In a removable storage rack, one of these carries each long edge of a microplate (127.76 × 85.48 mm, up to 300 g, so 1.5 N a side) and stops it sliding out endways, with at most 1 mm of total play in either direction. Taking the middle of the plate's underside as datum, with x along the plate, the rack's 1 mm stainless wall has its inner face at y = 43.75, runs only from x = -32.3 to 65.7, and offers a rung from z = -2 to 11 with two 4.2 mm holes at x = ±22, z = 5; the opposite wall mirrors it in y. A 60 mm wide blade centred on y = 0 needs 3 mm free on each side and takes the plate out at z = 3, the plate below can rise to z = -4, and the 69,600 pieces a year must stand 180 °C dry heat and 70% ethanol.

The oven and the ethanol point to 304 stainless, and 69,600 a year pays for a progressive die. The sheet's thickness sets the sideways play: 0.6 mm on each wall leaves 86.3 mm for the plate, or 0.82 mm in total.

The shelf reaches 9.6 mm from the wall, so its edge stays 4.15 mm from the blade. The plate's rear corner overhangs the wall by 32 mm, where a flat strip would sag about 0.2 mm under a quarter of the load. An upright web, 116 mm long and 10 mm above the shelf, stiffens it and lies on the rung for spot welding.

Two half-sheared pegs, 4 mm across and 0.35 mm high, locate it in the holes. Both ends fold up by 60° to 1.6 mm, which leaves 1.4 mm under the departing plate; their outward lean guides a plate in. The web stops short of the end folds, so the bends never meet. Symmetry about the middle lets one piece fit both walls.

The model, in CadQuery:

```python
"""Ledge. Serves both walls. It lies on z = 0, with the back of its web on y = 0."""

from math import cos, radians, sin, tan
import cadquery as cq

NEST = (128.6, 86.3)
LEDGE_T = 0.6
LEDGE_W = 9.6
WEB_L = 116
WEB_H = 10
WEB_CORNER = 6
LEDGE_STOP, LEDGE_STOP_ANGLE = 2.2, 60  # both ends of a ledge turn up 1.6 and keep the plate in; it is lifted over them
LEDGE_ROOT = NEST[0] / 2 - LEDGE_T * tan(radians(LEDGE_STOP_ANGLE / 2))
PEGS, PEG_Z, PEG_D, PEG_H = (-22, 22), 5, 4, 0.35  # a ledge is set by two pegs and spot welded, not riveted


def flange(a, b, height, t, angle=90):
    """The bend (inner radius t) and leg on the edge a-b of a sheet that lies left of it on z = 0."""
    edge = cq.Vector(*b, 0) - cq.Vector(*a, 0)
    section = cq.Plane(origin=(*b, 0), xDir=(edge.y, -edge.x, 0), normal=edge * -1)
    leg = height - 2 * t * tan(radians(angle / 2))

    def on_bend(r, turn):
        return r * sin(radians(turn)), 2 * t - r * cos(radians(turn))

    return (
        cq.Workplane(section)
        .moveTo(0, 0)
        .threePointArc(on_bend(2 * t, angle / 2), on_bend(2 * t, angle))
        .polarLine(leg, angle)
        .polarLine(t, angle + 90)
        .polarLine(leg, angle + 180)
        .threePointArc(on_bend(t, angle / 2), (0, t))
        .close()
        .extrude(edge.Length)
    )


heel = 2 * LEDGE_T
ledge = (
    cq.Workplane("XY", origin=(0, heel, 0))
    .box(2 * LEDGE_ROOT, LEDGE_W - heel, LEDGE_T, centered=(True, False, False))
    .union(flange((-WEB_L / 2, heel), (WEB_L / 2, heel), WEB_H + LEDGE_T, LEDGE_T))
    .edges("|Y")
    .edges(">Z")
    .chamfer(WEB_CORNER)
    .union(flange((LEDGE_ROOT, heel), (LEDGE_ROOT, LEDGE_W), LEDGE_STOP, LEDGE_T, LEDGE_STOP_ANGLE))
    .union(flange((-LEDGE_ROOT, LEDGE_W), (-LEDGE_ROOT, heel), LEDGE_STOP, LEDGE_T, LEDGE_STOP_ANGLE))
)

# the pegs are half sheared
pegs = (
    cq.Workplane("XZ")
    .pushPoints([(x, LEDGE_T + PEG_Z) for x in PEGS])
    .circle(PEG_D / 2)
    .extrude(PEG_H)
)
ledge = ledge.union(pegs).cut(pegs.translate((0, LEDGE_T, 0)))

result = ledge
```
